Three small magnets that trip a breaker when a fuse blows need a common carrier, so that they can be wired on the bench. It lies on a flat steel cradle. Heights are from the cradle's face, distances from the magnets' rear screws.

The magnets stand at 48 mm pitch, each on two M4 screws 22 mm apart, driven from below. They slide in from the rear; up to 42 mm high, nothing on them is wider than 19 mm. A 6 mm rod from each runs forward, 21 mm up, to a knob 104 mm ahead, and the operator's side needs a guard. A sheet-steel guide for the rods is welded onto the carrier's floor, from 34 to 90.5 mm ahead. A latching socket, cut-out 19.6 x 14.2 mm in 2 mm sheet, sits 57 mm behind, midway between the middle and left magnets; its wires need a tie point. The cradle's left wall stands 73 mm from the middle magnet, from 14 behind to 47 ahead, and the bend at its foot has an inside radius of 3 mm. We build 1,000 a year.

One piece of 2 mm DC01, laser-cut and bent, can hold magnets, socket and guard without tools of its own, and 2 mm is what the socket latches into. The floor is 152 mm wide with six 4.5 mm holes, so the screws clamp cradle, tray and magnet together.

The front edge is bent up 45 mm high as the guard. Its 7 mm holes clear the rods by 0.5 mm all round, because the guard isn't meant to guide them. The lower of its two 3 mm holes has its centre 10 mm up, which leaves 4.5 mm of flat sheet between its edge and the bend. At 5 mm its edge would be 3.5 mm up, while the bend runs to 4 mm, and bending would pull the hole out of shape.

At the rear two tabs reach back and turn up. The magnets must slide in past them: between two neighbours there are 48 - 19 = 29 mm, so the socket's tab is 26 mm wide. It ends 40 mm up, under the coils. The second tab, 16 mm wide, has a slot for a cable tie.

A notch in the left edge clears the cradle's wall and its bend. The tray is tumbled, since hands reach in here. Then the rod guide is welded in, and only after that are both zinc-plated and yellow-passivated, as welding would burn the zinc off.

The model, in CadQuery:

```python
"""Lockout tray.

The cradle's face is z = 9, the magnets' rear screws are at y = 272 and the middle magnet is at x = 123.
The operator's side is +y, and left is +x."""

import math
import cadquery as cq

HALF_W = 207
SHEET = 3
LEG_T = 5
LEG_X = HALF_W - SHEET - LEG_T
CRADLE_EAR = 319
TRAY_X = (45, 197)
TRAY_Y = (260, 373)
TRAY_Z = (9, 54)
TRAY_T = 2
LOCK_X = (75, 123, 171)
KNOB_Z = 30
CORE_SCREWS = (272, 294)
ROD_SHANK = 6
TIE_SLOT = (4, 7)
TIE_SLOT_PITCH = 11
LOCK_SOCKET, LOCK_SLOT, SOCKET_TAB, TAIL_TIE, TAIL_TAB = (147, 215, 33), (19.6, 14.2), (26, 49), (104, 233, 43), (16, 47)  # the tabs' widths and tops let the magnets slide in past them

TRAY_FLOOR = TRAY_Z[0] + TRAY_T
CORE_HOLES = [(x, y) for x in LOCK_X for y in CORE_SCREWS]


def bent(x0, x1, start, back, top):
    """A sheet from x0 to x1 that runs along the floor from y = start and bends up to top, with its outer face at y = back."""
    t = math.copysign(TRAY_T, back - start)
    bend_z = TRAY_FLOOR + TRAY_T
    return (
        cq.Workplane("YZ", origin=(x0, 0, 0))
        .moveTo(start, TRAY_Z[0])
        .lineTo(back - 2 * t, TRAY_Z[0])
        .tangentArcPoint((back, bend_z), relative=False)
        .lineTo(back, top)
        .lineTo(back - t, top)
        .lineTo(back - t, bend_z)
        .tangentArcPoint((back - 2 * t, TRAY_FLOOR), relative=False)
        .lineTo(start, TRAY_FLOOR)
        .close()
        .extrude(x1 - x0)
    )


(x0, x1), (y0, y1) = TRAY_X, TRAY_Y
tray = bent(x0, x1, y0, y1, TRAY_Z[1])

notch_x, notch_y = LEG_X - 2 * SHEET - 1, y0 - 5
notch = (
    cq.Workplane("XY", origin=(notch_x, notch_y, TRAY_Z[0]))
    .box(x1 + 5 - notch_x, CRADLE_EAR + 2 - notch_y, TRAY_T, centered=False)
    .edges("|Z")
    .fillet(2)
)
core_holes = cq.Workplane("XY", origin=(0, 0, TRAY_Z[0])).pushPoints(CORE_HOLES).circle(4.5 / 2).extrude(TRAY_T)
tray = tray.cut(notch).cut(core_holes)

back = cq.Workplane("XZ", origin=(0, y1, 0))
rod_holes = back.pushPoints([(x, KNOB_Z) for x in LOCK_X]).circle((ROD_SHANK + 1) / 2).extrude(TRAY_T)
small_holes = back.pushPoints([(134, 19), (86, 33)]).circle(3 / 2).extrude(TRAY_T)
tray = tray.cut(rod_holes).cut(small_holes)

# two tabs, for the socket and for a tie
for (x, y, _), (wide, top) in ((LOCK_SOCKET, SOCKET_TAB), (TAIL_TIE, TAIL_TAB)):
    tray = tray.union(bent(x - wide / 2, x + wide / 2, y0, y, top))

x, y, z = LOCK_SOCKET
lock_slot = cq.Workplane("XY", origin=(x, y + TRAY_T / 2, z)).box(LOCK_SLOT[1], TRAY_T, LOCK_SLOT[0])

x, y, z = TAIL_TIE
tie_slot = (
    cq.Workplane("XY", origin=(x, y + TRAY_T / 2, z - TIE_SLOT_PITCH / 2))
    .box(TIE_SLOT[1], TRAY_T, TIE_SLOT[0])
    .edges("|Y")
    .fillet(1.5)
)

result = tray.cut(lock_slot).cut(tie_slot)
```
